In the hub of a tethered drone, one conductor spreads the 75 V supply to eight motor controllers. It stands on edge. The datum is the hub's centre along its length and its own mid-height.

- Supply: a cable lug with an M8 bolt at x = −142 mm.
- Supports: M4 screws at x = ±82, at mid-height.
- Outlets: eight round 6 mm socket pins at x = ±30, ±42, ±54 and ±66, all 5 mm below mid-height. The pins are 4 mm long and must show on the far side.
- The conductor of opposite polarity has its upper edge 15 mm below mid-height. Keep at least 3 mm from it.
- Current: 225 A steady, 540 A for 30 s, with less than 40 K of rise in those 30 s.
- Condensation is possible.
- 60 a year.

The current sets the section. I take a copper bar 22 mm high and 3 mm thick, which lets the 4 mm pins through with 1 mm to solder.

Past the lug, the weakest place is the first pin hole, where nearly all the current still passes: (22 − 6.1) × 3 = 48 mm². That is 4.7 A/mm² steady and 11.3 at full thrust. With no cooling at all, copper at 11.3 A/mm² warms by about 0.65 K/s, so 20 K in 30 s.

The lower edge lies 11 mm below the middle, 4 mm from the other pole. Pin holes are 6.1 mm, a close fit for solder; the M8 and M4 holes are 9 and 4.5 mm.

The bar is flat with 2 mm corners, so it is laser cut without tooling. It is tumbled to take off burrs, tinned for soldering and contact, then varnished against moisture with the contacts masked.

The part in build123d (millimetres):

```python
"""Plus busbar."""

from functools import cache
from build123d import *

CLEAR = {3: 3.4, 4: 4.5, 5: 5.5, 6: 6.6, 8: 9}  # ISO 273 medium holes
BAR_T, BAR_GAP, BAR_H, BAR_END = 3, 4, 22, 92
BAR_Z = (BAR_GAP + BAR_H) / 2
FEED_X = {"plus": -142, "minus": -104}  # main cables
BAR_POST_X = 82
OUTLET_X = (66, 42, -30, -54)  # sockets on one face of the bars
OUTLET_PINS = 16
OUTLET_PIN_D = 6


def pad(x, y, radius=0, mode=Mode.ADD):
    """A rectangle between two x and two y."""
    with Locations((sum(x) / 2, sum(y) / 2)):
        if radius:
            RectangleRounded(abs(x[1] - x[0]), abs(y[1] - y[0]), radius, mode=mode)
        else:
            Rectangle(abs(x[1] - x[0]), abs(y[1] - y[0]), mode=mode)


def both(half):
    return (-half, half)


def holes(points, d):
    with Locations(*points):
        Circle(d / 2, mode=Mode.SUBTRACT)


def busbar(pole):
    """Lies flat; x as in the hub, y from the bar's middle, upward in the hub."""
    with BuildPart() as bar:
        with BuildSketch():
            pad((FEED_X[pole] - BAR_H / 2, BAR_END), both(BAR_H / 2), 2)
            holes([(FEED_X[pole], 0)], CLEAR[8])
            holes([(x, 0) for x in both(BAR_POST_X)], CLEAR[4])
            inward = BAR_Z - OUTLET_PINS / 2
            holes([(side * x, -inward if pole == "plus" else inward) for x in OUTLET_X for side in (1, -1)], OUTLET_PIN_D + 0.1)
        extrude(amount=BAR_T)
    return bar.part


@cache
def make_plus_busbar():
    return busbar("plus")


result = make_plus_busbar()
```
